The nose of a quadcopter's lower deck is a bare plate edge that meets the ground first. It needs a bumper, which also serves as the front foot.

Datum: underside of the deck, y to the tail from the frame's centre, mm.
- The deck is 2 thick and 31.8 wide at the nose, with 3.2 corner radii. Its front edge is at y = -74.6 and dips to -71.3 in the middle.
- Pillars 6.4 across stand on the deck at (±12.5, -71). An M3 screw enters each from below.
- The other feet reach 2 below the deck. No screw may stand out below that level.
- A camera hangs behind the pillars' line. Its lens ring, of 10.5 radius about a centre 13.5 up, reaches forward to y = -72 and has a 1.8 bevel round its front edge. That is with the camera level; it tilts up from there, about a pivot at y = -57.3, 15.5 up.
- Grass, dust and frequent knocks.

Nine a year will do.

The bumper must wrap a plate edge, clear a lens and take knocks. That is an awkward small shape for nine a year, so it is printed in PA12 powder, which is tough and needs no supports in the pocket.

A pocket 2.2 mm high, with 0.2 mm play round the outline, slides over the deck's nose. In front of the pillar screws the wall is 2.3 mm thick. Below the deck lies a 2 mm sole, level with the other feet. The two pillar screws pass through it in countersinks, so they hold the bumper and their heads lie flush with its underside.

Above the deck a lip reaches 4 mm up from the datum. It is cut away round the pillars and behind their line, where the camera hangs. A shallow hollow of 11.5 mm radius leaves 1 mm under the lens ring. It ends in line with the ring's front, where the ring's bevel leaves just under 0.6 mm to the lip. The front edges are rounded above and chamfered below. Nylon is harder than rubber, so it spreads blows more than it softens them.

The part in FreeCAD (millimetres):

```python
"""Chin bumper. Its underside is z = 0, so the brief's datum, the underside of the deck, is at z = 2."""

from math import cos, radians, sin, tan
import FreeCAD as App
import Part
from FreeCAD import Vector

PLATE_T = 2
Z_BOTTOM = 2
Z_ARM = Z_BOTTOM + PLATE_T
M3_PRINTED = 3.4
M3_SINK_D = 6.72  # ISO 10642 head
PRINT_PLAY = 0.2
STANDOFFS = [(12.5, -71), (15, -29.5), (15, 26.5), (12.5, 73)]  # left side, nose to tail
BOTTOM_HALF = [(0, -71, 6), (11, -74.6, 4), (15.9, -74.6, 3.2), (15.9, -54, 40), (18.8, -34, 20), (18.8, -27, 3), (27, -23, 5), (27, -14, 5), (17, -5, 8),
               (17, 5, 8), (27, 14, 5), (27, 23, 5), (19, 27.5, 3), (18, 62, 30), (16.4, 77, 3.4), (0, 77, 0)]
STANDOFF_AF = 5.5
STANDOFF_D = STANDOFF_AF / cos(radians(30))
PIVOT_Y = -57.3
PIVOT_Z = 17.5
LENS_GUARD_D = 21
LENS_GUARD_FRONT = 14.7
LENS_GUARD_CHIN = 2
CHIN_HALF = [(0, -74.2, 3), (6.5, -77.4, 6), (17.3, -76.8, 4.5), (17.3, -66.5, 0), (0, -66.5, 0)]
CHIN_H, CHIN_ROUND, CHIN_PLAY = 6, 1.6, 1


def rounded(corners):
    """The face inside a list of corners, each rounded by its radius."""
    ends = []
    for before, (x, y, r), after in zip(corners[-1:] + corners[:-1], corners, corners[1:] + corners[:1]):
        p = Vector(x, y, 0)
        a = (Vector(before[0], before[1], 0) - p).normalize()
        b = (Vector(after[0], after[1], 0) - p).normalize()
        half = a.getAngle(b) / 2
        ends.append((p + a * (r / tan(half)), p + (a + b).normalize() * (r / sin(half) - r), p + b * (r / tan(half))) if r else (p, None, p))
    edges = []
    for (start, middle, end), following in zip(ends, ends[1:] + ends[:1]):
        if middle is not None:
            edges.append(Part.Arc(start, middle, end).toShape())
        edges.append(Part.LineSegment(end, following[0]).toShape())
    return Part.Face(Part.Wire(edges))


def both_sides(half):
    """A whole outline from its left half, which starts and ends on the middle line."""
    whole = half + [(-x, y, r) for x, y, r in half[-2:0:-1]]
    return [c for c in whole if c[0] or c[2]]


def mirrored(points):
    return [(side * x, y) for x, y in points for side in (1, -1)]


def flat_rim(part, z):
    """The outer edges of the chin's flat face at height z, without the straight one at the back."""
    return [e for e in part.Edges if abs(e.CenterOfMass.z - z) < 1e-4 and e.CenterOfMass.y < CHIN_HALF[-1][1] - 0.1]


x, y = STANDOFFS[0]
chin = rounded(both_sides(CHIN_HALF)).extrude(Vector(0, 0, CHIN_H))
chin = chin.makeFillet(CHIN_ROUND, flat_rim(chin, CHIN_H))
chin = chin.makeChamfer(CHIN_ROUND / 2, flat_rim(chin, 0))

# pocket for the bottom plate's nose
pocket = rounded(both_sides(BOTTOM_HALF)).makeOffset2D(PRINT_PLAY).extrude(Vector(0, 0, PLATE_T + PRINT_PLAY))
pocket.translate(Vector(0, 0, Z_BOTTOM))
chin = chin.cut(pocket)

# the upper lip stays in front of standoffs and camera
r = STANDOFF_D / 2 + PRINT_PLAY
lip = Part.Wire([
    Part.LineSegment(Vector(-x - r, y + 10, Z_ARM), Vector(-x - r, y, Z_ARM)).toShape(),
    Part.Arc(Vector(-x - r, y, Z_ARM), Vector(-x, y - r, Z_ARM), Vector(-x + r, y, Z_ARM)).toShape(),
    Part.LineSegment(Vector(-x + r, y, Z_ARM), Vector(x - r, y, Z_ARM)).toShape(),
    Part.Arc(Vector(x - r, y, Z_ARM), Vector(x, y - r, Z_ARM), Vector(x + r, y, Z_ARM)).toShape(),
    Part.LineSegment(Vector(x + r, y, Z_ARM), Vector(x + r, y + 10, Z_ARM)).toShape(),
    Part.LineSegment(Vector(x + r, y + 10, Z_ARM), Vector(-x - r, y + 10, Z_ARM)).toShape(),
])
chin = chin.cut(Part.Face(lip).extrude(Vector(0, 0, CHIN_H)))

# hollow in the lip for the lens ring, with the camera level
chin = chin.cut(Part.makeCylinder(LENS_GUARD_D / 2 + CHIN_PLAY, LENS_GUARD_FRONT,
                                  Vector(0, PIVOT_Y, PIVOT_Z - LENS_GUARD_CHIN), Vector(0, -1, 0)))

for hx, hy in mirrored([(x, y)]):
    chin = chin.cut(Part.makeCylinder(M3_PRINTED / 2, Z_BOTTOM + 0.1, Vector(hx, hy, 0)))
    chin = chin.cut(Part.makeCone(M3_SINK_D / 2, 0, M3_SINK_D / 2, Vector(hx, hy, 0)))

result = chin.removeSplitter()
Part.show(result)
```
